- The swinging middle of a robot's wrist: it holds the last axis's motor and turns between two cheeks, 66 mm apart.
- Datum: the wrist centre; x along the swing axis, z toward the tool.
- At -x: a reducer's output, 60 mm across, its face at x = -27, with eight M4 threads on a 38 mm circle and a 3 mm pin slot at radius 24. Its screws can only be driven from the +x side.
- At +x: a hollow steel journal, with a 50 mm pilot 4 mm long, its face at x = 32.
- Through the +x cheek: a 5 mm pin, 63 mm from the swing axis, which holds the body while the axis's angle is set. It enters a slot in the body's side at z = -63.
- Motor: 40 mm square, 118 long, on a plate at z = 50. Its sockets stand out to x = 25 at z = 0, and are plugged in through the journal.
- A flat wall lies 81.5 mm behind the centre.
- Peak torque 51 N m; IP65; 40 a year.

The motor and its sockets must slide in from the front, so the well is 47.5 x 47 mm and runs right through. It lies 2.25 mm toward +x, because the sockets stand out on that side only.

Outside, the body is 64 mm wide, which leaves 1 mm to each cheek. It is 76 mm deep and narrows to 54 mm at the tail, whose corners swing at 74 mm, clear of the wall at 81.5.

The reducer's eight screws go in through the 50 mm bore opposite. Their heads seat on 4 mm of metal, 3 mm from the motor's side, so they must be button heads, 2.2 mm high; a cap screw's 4 mm head would block the motor. For 51 N m at a friction of 0.15, each needs 51 / 0.019 / 0.15 / 8 = 2.2 kN.

The journal's four M4 threads lie 25 degrees off the middle, where they meet the 14.5 mm side walls and miss the well.

It is milled from 6061-T6, as bores on both sides must line up. Front and rear have threads for the motor plate and a cover.

The model, in FreeCAD:

```python
"""Wrist body."""

import math
import FreeCAD as App
import Part
from FreeCAD import Vector

PITCH = {3: 0.5, 4: 0.7, 5: 0.8, 6: 1.0, 8: 1.25, 10: 1.5, 12: 1.75, 16: 1.5, 20: 1.5}
TAP_DRILL = {3: 2.5, 4: 3.3, 5: 4.2, 6: 5.0, 8: 6.8, 10: 8.5, 12: 10.2, 16: 14.5, 20: 18.5}
CLEAR = {3: 3.4, 4: 4.5, 5: 5.5, 6: 6.6, 8: 9.0, 10: 11.0, 12: 13.5}
DRILL_POINT = 0.3  # of the diameter
LEAD = 0.5  # lead-in chamfers
SLIP = 0.04  # play of pilots and bonded seats
BOND = 0.03  # play of bonded bearing rings, and of a dowel in its slot
PRESS = 0.03  # a pressed dowel's hole is reamed this much under size
X, Z = Vector(1, 0, 0), Vector(0, 0, 1)


def circle_of(pcd, n, start=0.0):
    return [(pcd / 2 * math.cos(a), pcd / 2 * math.sin(a)) for a in (math.radians(start + 360 * k / n) for k in range(n))]


def corners(x, y):
    return [(x, y), (-x, y), (-x, -y), (x, -y)]


def level(z, spots):
    return [Vector(x, y, z) for x, y in spots]


def along_x(x, spots):
    return [Vector(x, y, z) for y, z in spots]


def ring(way, outer, top, floor):
    """A bore about the x axis, from top down to floor, with a chamfered edge."""
    axis = X * way
    return [Part.makeCylinder(outer / 2, top + 0.5 - floor, axis * floor, axis),
            Part.makeCone(outer / 2 - 0.5, outer / 2 + 0.7, 1.2, axis * (top - LEAD - 0.5), axis)]


def dowel_slot(centre, d, depth):
    """Takes a dowel that only clocks a piece: close across the slot, and free along it."""
    length, width = d + 1.5, d + BOND
    r, a = width / 2, (length - width) / 2

    def at(y, z):
        return centre + Vector(0, y, z)

    wire = Part.Wire([
        Part.Arc(at(r, a), at(0, a + r), at(-r, a)).toShape(),
        Part.LineSegment(at(-r, a), at(-r, -a)).toShape(),
        Part.Arc(at(-r, -a), at(0, -a - r), at(r, -a)).toShape(),
        Part.LineSegment(at(r, -a), at(r, a)).toShape(),
    ])
    return Part.Face(wire).extrude(X * -depth)


def drilled(d, depth, kind):
    """Diameter and full depth of the drill that goes first."""
    if kind == "tap":
        return TAP_DRILL[d], depth + 2 * PITCH[d]
    return round(d - 0.2, 1), depth + 1


def holes(spots, into, d, depth, kind):
    """Blind holes from the given points. kind: tap or ream."""
    core, deep = drilled(d, depth, kind)
    tools = []
    for p in spots:
        tools += [Part.makeCylinder(d / 2, depth, p, into),
                  Part.makeCylinder(core / 2, deep, p, into),
                  Part.makeCone(core / 2, 0, DRILL_POINT * core, p + into * deep, into)]
    return tools


PIN = (3, 8)  # the dowels that clock the wrist's parts
FLAT_OUTPUT = (60, 27, 46)
FLAT_OUTPUT_SCREWS = circle_of(38, 8, 22.5)
FLAT_PINS = (41.5, 24)
MASTER_R = 63


def pin_hole(spots, into):
    return holes(spots, into, PIN[0] - PRESS, PIN[1] / 2, "ream")


BODY_HALF, BODY_W, BODY_FRONT, BODY_KNEE, BODY_TAIL, TAIL_W = 32, 76, 50, -30, -69, 54
MOTOR_WELL, MOTOR_WELL_X = (47.5, 47, 9.6), 2.25  # it runs right through the body
TRUNNION_PILOT = 50
TRUNNION_SCREWS = circle_of(58, 2, 25) + circle_of(58, 2, -25)
PLATE_SCREWS = corners(26.5, 31.5)
PLATE_PINS = [(16, 31.5), (-16, -31.5)]
BARREL_SCREWS = corners(27, 22)

BODY_SIDE_CUTS = (
    ring(-1, FLAT_OUTPUT[0] + SLIP, BODY_HALF, FLAT_OUTPUT[1])
    + pin_hole(along_x(-FLAT_OUTPUT[1], [(FLAT_PINS[1], 0)]), X)
    + ring(1, TRUNNION_PILOT, BODY_HALF, 16)
    + holes(along_x(BODY_HALF, TRUNNION_SCREWS), -X, 4, 8.5, "tap")
    + [dowel_slot(Vector(BODY_HALF, 0, -MASTER_R), 5, 4)]
)
BODY_OUTPUT_HOLES = []  # drilled, and their screws driven, through the other side
for p in along_x(15 - FLAT_OUTPUT[1], FLAT_OUTPUT_SCREWS):
    BODY_OUTPUT_HOLES += [Part.makeCylinder(8 / 2, 11, p, -X), Part.makeCylinder(CLEAR[4] / 2, 15, p, -X)]
BODY_FRONT_HOLES = holes(level(BODY_FRONT, PLATE_SCREWS), -Z, 4, 9.5, "tap") + pin_hole(level(BODY_FRONT, PLATE_PINS), -Z)
BODY_REAR_TAPS = holes(level(BODY_TAIL, BARREL_SCREWS), Z, 3, 8, "tap")


def body_outline(x):
    half = [(BODY_W / 2, BODY_FRONT), (BODY_W / 2, BODY_KNEE), (TAIL_W / 2, BODY_TAIL)]
    points = along_x(x, [(-y, z) for y, z in half] + half[::-1])
    return Part.Face(Part.makePolygon(points + points[:1]))


body = body_outline(-BODY_HALF).extrude(X * (2 * BODY_HALF))

length, width, radius = MOTOR_WELL
well = Part.makeBox(length, width, BODY_FRONT - BODY_TAIL, Vector(MOTOR_WELL_X - length / 2, -width / 2, BODY_TAIL))
well = well.makeFillet(radius, [e for e in well.Edges if e.BoundBox.ZLength > 100])
body = body.cut(well)

for cuts in (BODY_SIDE_CUTS, BODY_OUTPUT_HOLES, BODY_FRONT_HOLES, BODY_REAR_TAPS):
    for tool in cuts:
        body = body.cut(tool)

result = body.removeSplitter()
Part.show(result)
```
